- Gives a sheet-metal chain case a threaded, oil-tight opening. The case has one each for filling, level and draining.
- Case wall: 3 mm steel sheet with a 22.3 mm hole.
- Screw plug: M16 x 1.5, thread 12 mm long, head 21 mm, on a copper ring 16 x 20 x 1.5 mm.
- Inside the case a chain runs 2.9 mm from the wall, so nothing may stand proud there, the plug's end included.
- Gear oil inside; mud and washing water outside.
- Plugs are opened at every oil change for the life of the machine.
- Yearly need: 1,200.

Three millimetres of sheet holds only two turns of this thread, so the wall needs a boss. I turn it from S355 bar, which welds well, and weld it to the wall.

A spigot 22 mm across and 3 mm long fills the hole and ends flush with the inner face, clear of the chain. Above it the boss grows to 26 mm. The 2 mm step sits on the sheet and sets the depth without a jig. The outer face is flat beyond the copper ring's 20 mm.

Total length is 12 mm. With its ring under the head, the plug enters 10.5 mm, which is seven turns, and stops 1.5 mm short of the inside. The wall around the thread is 5 mm in the boss and 3 mm in the spigot. The thread is tapped after welding, so heat and spatter can't spoil it, and the part is powder coated with the case. A masking plug keeps the powder out of the thread and off the copper ring's seat, since the ring must bed on bare steel to hold the oil.

The model, in CadQuery:

```python
"""Plug socket. z = 0 is the case's middle plane and z points out of the case; the wall's inner face is at z = 21."""

import cadquery as cq

LEAD_IN = 0.6  # chamfer on turned edges
CASE_T, CASE_Y = 3, 24  # the case wall's thickness, and z of its outer face
PLUG = 16
SOCKET_D = 26
SOCKET_L = 12
SPIGOT = 22

spigot = (
    cq.Workplane("XY", origin=(0, 0, CASE_Y - CASE_T))
    .circle(SPIGOT / 2)
    .extrude(CASE_T)
    .faces("<Z")
    .edges()
    .chamfer(LEAD_IN)
)

socket = (
    cq.Workplane("XY", origin=(0, 0, CASE_Y))
    .circle(SOCKET_D / 2)
    .extrude(SOCKET_L - CASE_T)
    .edges("%CIRCLE")
    .chamfer(LEAD_IN)
    .union(spigot)
    .faces(">Z")
    .workplane(origin=(0, 0, 0))
    .hole(PLUG)
)

result = socket
```
